A ball nut has to push a carriage along its rails. The part that joins them is needed 20 times a year. Zero is the screw's axis, midway along the carriage. The carriage's flat underside is 24 mm above zero, with clearance holes for M5 screws at x = ±12, y = ±21, worked from above, and two 4 mm dowels at x = 0, y = ±21 that stand out by 6 mm. The nut's body is 28 mm in diameter and 48 long behind its flange, which seats at x = -20 and has M5 clearance holes on a 38 mm circle at 45°. The part travels in a channel 62 mm wide whose floor is 31 mm below zero. Thrust peaks at 540 N either way. The nut must not be forced off the screw's natural line.

A ball nut held off its line binds and wears, so this part fixes the nut lengthwise and leaves it free across until it is tightened. The bore is 28.4 mm for a 28 mm body. The nut finds the screw's line first, and then four M5 screws clamp its flange.

The block is 6061, 40 × 54 × 46 mm, milled in a vise. It leaves 4 mm at each side of the channel and 9 mm below. Thrust acts 24 mm under the carriage: 540 × 24 = 13 N·m. Tipping over one end, the far pair of screws has a lever of 32 mm and takes about 200 N each, which is little for M5.

The threads at y = ±21 are 9 mm deep, and their drilled ends stay 8 mm clear of the bore.

The first dowel enters a reamed 4 mm hole. The second enters a slot 5 × 4.02 mm that points at the first, so the pair still turns true if their distance varies. Both have a lead-in.

The part in build123d (millimetres):

```python
"""Nut bracket."""

import math
from build123d import *

UP = (0, 0, 1)
LEFT = (-1, 0, 0)
PITCH = {3: 0.5, 4: 0.7, 5: 0.8, 6: 1, 8: 1.25}  # ISO metric coarse
LEAD_IN = 0.5


def grid(xs, ys, zs):
    """Every point with one of xs, ys and zs; a single number stands for itself."""
    xs, ys, zs = (v if isinstance(v, (tuple, list, range)) else [v] for v in (xs, ys, zs))
    return [(x, y, z) for x in xs for y in ys for z in zs]


def span(size, middle=0):
    return middle - size / 2, middle + size / 2


def shift(points, by):
    return [tuple(a + b for a, b in zip(p, by)) for p in points]


RAIL_SEAT = 39
GUIDE_H = 28
SCREW_H = 43
CARRIAGE_H = RAIL_SEAT + GUIDE_H
SHORT_SLOT = (5, 4.02, 7)  # takes the second dowel of a 4 mm pair: long, wide, deep
NUT_D = 28
NUT_PCD = 38
NUT_SEAT = NUT_D + 0.4  # the nut finds the screw's line before its flange is tightened
NUT_HOLES = grid(0, span(NUT_PCD / math.sqrt(2)), span(NUT_PCD / math.sqrt(2)))
NUT_BRACKET, NUT_BOLTS, NUT_DOWELS = (40, 54, -22), grid(span(24), span(42), 0), grid(0, span(42), 0)


def facing(points, way):
    return [Plane(p, z_dir=way).location for p in points]


def block(x, y, z, mode=Mode.ADD):
    """A box between the two values of x, y and z."""
    with Locations((min(x), min(y), min(z))):
        Box(abs(x[1] - x[0]), abs(y[1] - y[0]), abs(z[1] - z[0]), align=Align.MIN, mode=mode)


def holes(points, way, d, depth):
    """Holes whose mouths lie at points and look along way."""
    with Locations(*facing(points, way)):
        Cylinder(d / 2, depth, align=(Align.CENTER, Align.CENTER, Align.MAX), mode=Mode.SUBTRACT)


def tapped(points, way, m, depth, pitch=None):
    """Blind threads, drilled three pitches deeper."""
    pitch = pitch or PITCH[m]
    holes(points, way, m, depth)
    holes(points, way, round(m - pitch, 1), depth + 3 * pitch)


def seats(points, way, d, depth):
    """Reamed or bored holes with a lead-in."""
    holes(points, way, d, depth)
    with Locations(*facing(points, way)):
        Cone(d / 2 - LEAD_IN, d / 2 + LEAD_IN, 2 * LEAD_IN, align=(Align.CENTER, Align.CENTER, Align.MAX), mode=Mode.SUBTRACT)


def windows(plane, points, long, wide, corner, depth):
    """Rounded rectangles cut from plane against its normal."""
    with BuildSketch(plane) as cut:
        with Locations(*points):
            RectangleRounded(long, wide, corner) if 2 * corner < wide else SlotOverall(long, wide)
    extrude(cut.sketch, -depth, mode=Mode.SUBTRACT)


def dowel_pair(points, way, depth):
    """A reamed hole places the piece on the first 4 mm dowel; a slot that points at it takes the second, whatever their distance."""
    first, second = map(Vector, points)
    long, wide, deep = SHORT_SLOT
    mouth = Plane(second, x_dir=second - first, z_dir=way)
    seats(points[:1], way, 4, depth)
    windows(mouth, [(0, 0)], long, wide, wide / 2, deep)
    with BuildSketch(mouth) as lead_in:
        SlotOverall(long + 2 * LEAD_IN, wide + 2 * LEAD_IN)
    extrude(lead_in.sketch, -2 * LEAD_IN, taper=45, mode=Mode.SUBTRACT)


top = CARRIAGE_H - SCREW_H
with BuildPart() as bracket:
    block(span(NUT_BRACKET[0]), span(NUT_BRACKET[1]), (NUT_BRACKET[2], top))
    seats([(-NUT_BRACKET[0] / 2, 0, 0)], LEFT, NUT_SEAT, NUT_BRACKET[0])
    tapped(shift(NUT_HOLES, (-NUT_BRACKET[0] / 2, 0, 0)), LEFT, 5, 11)
    tapped(shift(NUT_BOLTS, (0, 0, top)), UP, 5, 9)
    dowel_pair(shift(NUT_DOWELS, (0, 0, top)), UP, 8)

result = bracket.part
```
